The left leg of a walking exoskeleton swings on this piece, which hangs from an arm at the belt.

Datum: the hip axis, at the middle of an 18 mm thick swinging link; y up, x back, z outward.

The belt arm has three pairs of M5 threads, 10 mm apart from front to back; in each pair, one thread is 30 mm above the other. This piece is screwed to any one pair, whose upper thread must be able to sit 80.5 to 120.5 above the axis, in steps of 10. The arm's outer face is at z = -14.6.

The link turns on a steel sleeve, 14.02 bore and 16.2 long, that starts at z = -9.6. A retaining cap with a 2 mm spigot closes the sleeve's outer end under an M5 screw. An acetal thrust washer, 46 across and 0.5 thick, lies between the link and this piece, which must back it and keep it from turning. In the link's inner face, at z = -9, is an arc groove of 17.5 radius, 4.4 wide and 5 deep. With the leg down, its end centres lie at 0.7° and 179.3° from the x axis. It must end the swing at 30° back and 120° forward.

Either stop direction, or a sideways fall, brings 26 N m. We need 200 a year.

Plate, pivot and stop are milled from one piece of 7075-T6, so no joint lies between the stop and the plate.

The plate is 5 thick and 30 wide, with a 23 mm radius disc round the axis. The disc backs the thrust washer, and the stop's lug keeps the washer from turning. Eight 5.5 mm holes, from 50.5 to 120.5 above the axis, give the five heights. A sideways 26 N m is the worst case: through a hole it gives 26,000 / (24.5 × 5² / 6) = 255 MPa, about half the alloy's yield.

A 14 mm stub carries the sleeve, which is bonded on. At its root the stress is 97 MPa. It ends at z = 4.4, 0.2 short of the cap's spigot, so the cap closes on the sleeve and not on the stub. An M5 thread 9 deep takes the screw.

The stop is an arc lug, 4 wide and 5 high. Its end centres lie at 30° and 60°, which puts the groove's ends against it at 30° back and 120° forward. The force there is 26,000 / 17.5 = 1.5 kN, or about 84 MPa on the lug's end.

The model, in build123d:

```python
"""Hip upright left."""

import functools
import math
from build123d import *

HIP_RANGE = (-30, 120)
PITCH = {2: 0.4, 3: 0.5, 4: 0.7, 5: 0.8}
TAP_DRILL = {2: 1.6, 3: 2.5, 4: 3.3, 5: 4.2}
CLEARANCE = {2: 2.4, 3: 3.4, 4: 4.5, 5: 5.5}
STEP = 10  # of all the length settings
LINK_T = 18
HIP_BUSH = (16, 18, 15)  # wrapped composite bush in the link: bore, outside, length; the sideways 26 N m press it with 43 MPa of its 250
LUG_W = 4
LUG_H = 5
LUG_R = 17.5
LUG_ANGLE = 30
HIP_CAP_SPIGOT = 2
STUB_D, STUB_THREAD = 14, 9  # the upright's stub, which the steel axle sleeves
HIP_GAP = 0.6
UPRIGHT_T, UPRIGHT_W, UPRIGHT_TOP, UPRIGHT_R = 5, 30, 131, 23
UPRIGHT_HOLES = [UPRIGHT_TOP - 10.5 - k * STEP for k in range(8)]  # they bring the hip's axis to the wearer's, wherever the belt sits
UP = (Align.CENTER, Align.CENTER, Align.MIN)


def arc_slot(r, start, end, width):
    with BuildSketch() as sketch:
        with BuildLine(mode=Mode.PRIVATE) as middle:
            CenterArc((0, 0), r, start, end - start)
        SlotArc(middle.wire(), width)
    return sketch.sketch


def raise_up(sketch, z0, z1, mode=Mode.ADD):
    extrude(Pos(0, 0, z0) * sketch, amount=z1 - z0, dir=(0, 0, 1), mode=mode)


def posts(points, d, z0, z1, mode=Mode.ADD):
    with Locations(*[(x, y, min(z0, z1)) for x, y in points]):
        Cylinder(d / 2, abs(z1 - z0), align=UP, mode=mode)


def drill(points, d, z0, z1):
    posts(points, d, z0, z1, Mode.SUBTRACT)


def tap(points, size, z, depth):
    """Blind tapped holes from the face at z; the drill goes two pitches deeper."""
    drill(points, size, z, z + depth)
    drill(points, TAP_DRILL[size], z, z + depth + math.copysign(2 * PITCH[size], depth))


UPRIGHT_FACE = -LINK_T / 2 - HIP_GAP
UPRIGHT_BACK = UPRIGHT_FACE - UPRIGHT_T
HIP_BUSH_TOP = HIP_BUSH[2] - LINK_T / 2
AXLE_END = HIP_BUSH_TOP + HIP_GAP
STUB_END = AXLE_END - HIP_CAP_SPIGOT - 0.2
LUG_TURN = -sum(HIP_RANGE) / 2


def lug_outline(turned=LUG_TURN, play=0):
    return arc_slot(LUG_R, 90 + turned - LUG_ANGLE / 2, 90 + turned + LUG_ANGLE / 2, LUG_W + 2 * play)


def upright_outline():
    with BuildSketch() as outline:
        Circle(UPRIGHT_R)
        Rectangle(UPRIGHT_W, UPRIGHT_TOP, align=(Align.CENTER, Align.MIN))
        fillet([v for v in outline.vertices() if v.Y > 1], 8)
    return outline.sketch


@functools.cache
def make_hip_upright_left():
    with BuildPart() as upright:
        raise_up(upright_outline(), UPRIGHT_BACK, UPRIGHT_FACE)
        posts([(0, 0)], STUB_D, UPRIGHT_FACE, STUB_END)
        chamfer(upright.faces().sort_by(Axis.Z)[-1].edges(), 0.5)
        tap([(0, 0)], 5, STUB_END, -STUB_THREAD)
        raise_up(lug_outline(), UPRIGHT_FACE, UPRIGHT_FACE + LUG_H)
        drill([(0, y) for y in UPRIGHT_HOLES], CLEARANCE[5], UPRIGHT_BACK, UPRIGHT_FACE)
    return upright.part


result = make_hip_upright_left()
```
